- Sliding jaw of a parallel gripper, 2,000 a year. Heights are from the finger's tip; x is from the gripper's middle, closed. It slides 5.5 mm outward.
- Guide: rails 15 mm apart, undersides at 19.5. Between jaw and each rail runs a row of 2 x 1.8 mm crossed rollers, centred at height 26 and 7.2 mm from the middle plane. Worst roller: about 130 N, 2,000 MPa.
- A 3 mm screw crosses at x = 0, height 26.
- Drive: a lever 3.2 mm thick, its middle 1.75 mm off the middle plane, on a 3 mm pin at x = 5.05, height 30.
- Above the rails, at 32.5, the body has a channel 15.5 wide and 7 high.
- Customer's tips: M4 screws at heights 3.5 and 14. At least 14 mm between closed fingers.
- Grip: up to 78 N at the lower screw.
- A 0.8 mm plate with an 8.7 x 11.2 window fits under the base, held by an M2.5 screw.

The rollers set the material: at 2,000 MPa the V tracks must be hard, so the jaw is milled from 16MnCr5, case-hardened along the tracks and ground. A narrow relief at each V's root lets the wheel run out.

The base is 13.8 mm wide, 0.6 mm from each rail, and 16.1 mm long. It starts at x = 2, which clears the cross screw by 0.5 mm. The pin's hole would leave almost no wall under the base's top at 31.5, so a lug rises to 33.2 there, into the body's channel. A 4 mm slot, off centre like the lever, takes its arm.

The finger is 7.5 x 10 mm. At its root 78 N × 18.1 mm gives about 15 MPa; the section is there for stiffness and for M4 threads. Its inner face lies at x = 8, so the closed gap is 16 mm. A low pilot, 11.05 mm wide at the finger's root, fills the plate's window and keeps the plate square on its single screw.

The model, in build123d:

```python
"""Jaw. The left jaw; the right one is the same piece, turned half round."""

from build123d import *

LEAD_IN = 0.3
RAIL_Z = 19.5
RAIL_H = 13
RAIL_W = 7.5
BODY_T = 30
PIVOT_X = 7.8
PIVOT_H = 10.5
PIN_D = 3
JAW_STROKE = 5.5
LEVER_ARM = 13  # pivot to the line of the jaw pins
JAW_GAP = 16
FINGER_T, FINGER_W = 7.5, 10
FINGER_THREAD, FINGER_HOLES_Z, FINGER_MOUTH = 4, (3.5, 14), 5  # M4 to ISO 261
BASE_OUTER, BASE_Z, BASE_TOP = 18.1, 22, 31.5
BASE_TOP_EDGE = 0.5
BASE_INNER = 2  # clears the preload screw
BASE_EDGE = 1  # clears the stop plate's bends
LUG_L, LUG_TOP = 7.5, 33.2
JAW_ROOT_R, FINGER_ROOT_R = 0.5, 1
JAW_SLOT_W, JAW_SLOT_Y = 4, -1.7
JAW_SLOT_Z = 27.3
JAW_PRESS = 0.03
PLATE_END_PLAY = 0.3  # to the jaw, for the scatter of the bend
PLATE_PLAY = 1.2  # round the finger and its root
PLATE_PILOT_H, PLATE_PILOT_PLAY = 0.4, 0.15  # the step at the finger's root that fills the width of the plate's window
PLATE_SCREW = 2.5
PLATE_SCREW_X = 5.2
ROLLER_D = 2
TRACK_GAP = 0.6  # between jaw and rail
TRACK_RELIEF_W, TRACK_RELIEF_DEPTH = 0.5, 1.2  # run-out for the grinding wheel
BODY_Z = RAIL_Z + RAIL_H
PIVOT_Z = BODY_Z + PIVOT_H
TRACK_Z = RAIL_Z + RAIL_H / 2
TRACK_Y = BODY_T / 2 - RAIL_W - TRACK_GAP / 2
BASE_W = 2 * TRACK_Y - TRACK_GAP
BASE_L = BASE_OUTER - BASE_INNER
BASE_X = (BASE_OUTER + BASE_INNER) / 2
FINGER_X = (JAW_GAP + FINGER_T) / 2
PLATE_PILOT_L = FINGER_T + PLATE_PLAY - 2 * PLATE_END_PLAY
PLATE_PILOT_W = FINGER_W + PLATE_PLAY - PLATE_PILOT_PLAY
FINGER_L = BASE_Z - PLATE_PILOT_H
JAW_PIN_X, JAW_PIN_Z = PIVOT_X - JAW_STROKE / 2, PIVOT_Z - LEVER_ARM
SIDES = (-1, 1)
ON_FLOOR = (Align.CENTER, Align.CENTER, Align.MIN)


def turned(*points):
    """A solid of revolution about Z, from the corners (diameter, z) of its half section."""
    with BuildPart() as piece:
        with BuildSketch(Plane.XZ):
            with BuildLine():
                Polyline([(d / 2, z) for d, z in points], close=True)
            make_face()
        revolve(axis=Axis.Z)
    return piece.part


def through_hole(d, length, mouth=LEAD_IN):
    """A hole centred on the origin, with both mouths chamfered."""
    h, wide = length / 2, d + 2 * mouth
    return turned((0, -h), (wide, -h), (d, mouth - h), (d, h - mouth), (wide, h), (0, h))


def track_section():
    """The room of one row of rollers: two facing 90 degree Vs, each with a grinding relief at its root."""
    with BuildSketch() as section:
        Rectangle(ROLLER_D, ROLLER_D, rotation=45)
        Rectangle(TRACK_GAP + 2 * TRACK_RELIEF_DEPTH, TRACK_RELIEF_W)
    return section.sketch


def finger_on_pilot():
    """The finger's root is blended into a low pilot, which leads the stop plate on and keeps it square between the rails."""
    with BuildPart() as finger:
        with BuildSketch() as section:
            Rectangle(FINGER_T, FINGER_W)
            chamfer(section.vertices(), LEAD_IN)
        extrude(amount=FINGER_L)
        with Locations((0, 0, FINGER_L)):
            Box(BASE_L, BASE_W, PLATE_PILOT_H, align=ON_FLOOR)
        underside = finger.faces().filter_by(Axis.Z).sort_by(Axis.Z)[1]
        fillet(underside.inner_wires()[0].edges(), FINGER_ROOT_R)
        with BuildSketch() as pilot:
            Rectangle(PLATE_PILOT_L, PLATE_PILOT_W)
            chamfer(pilot.vertices(), LEAD_IN)
        extrude(amount=BASE_Z, mode=Mode.INTERSECT)
    return finger.part


with BuildPart() as jaw:
    with Locations((-BASE_X, 0, BASE_Z)):
        Box(BASE_L, BASE_W, BASE_TOP - BASE_Z, align=ON_FLOOR)
    chamfer(jaw.edges().filter_by(Axis.Y).group_by(Axis.Z)[0], BASE_EDGE)
    chamfer(jaw.edges().filter_by(Axis.Y).group_by(Axis.Z)[-1].sort_by(Axis.X)[0], BASE_TOP_EDGE)
    with Locations((-BASE_INNER - LUG_L / 2, 0, BASE_TOP)):
        Box(LUG_L, BASE_W, LUG_TOP - BASE_TOP, align=ON_FLOOR)
    with Locations((-FINGER_X, 0)):
        add(finger_on_pilot())
    lug_root = jaw.edges().filter_by(Axis.Y).sort_by_distance((-BASE_INNER - LUG_L, 0, BASE_TOP))[0]
    fillet(lug_root, JAW_ROOT_R)
    # slot for the lever, and both tracks
    with BuildSketch(Plane.YZ):
        with Locations((JAW_SLOT_Y, JAW_SLOT_Z)):
            RectangleRounded(JAW_SLOT_W, LUG_TOP, JAW_ROOT_R, align=(Align.CENTER, Align.MIN))
        with Locations([(s * TRACK_Y, TRACK_Z) for s in SIDES]):
            add(track_section())
    extrude(amount=-BASE_OUTER, mode=Mode.SUBTRACT)
    with Locations((-JAW_PIN_X, 0, JAW_PIN_Z)):
        add(through_hole(PIN_D - JAW_PRESS, BASE_W), rotation=(90, 0, 0), mode=Mode.SUBTRACT)
    with Locations([(-FINGER_X, 0, z) for z in FINGER_HOLES_Z]):
        add(through_hole(FINGER_THREAD, FINGER_T, (FINGER_MOUTH - FINGER_THREAD) / 2), rotation=(0, 90, 0), mode=Mode.SUBTRACT)
    with Locations((-PLATE_SCREW_X, JAW_SLOT_Y)):
        Hole(PLATE_SCREW / 2)

result = jaw.part
```
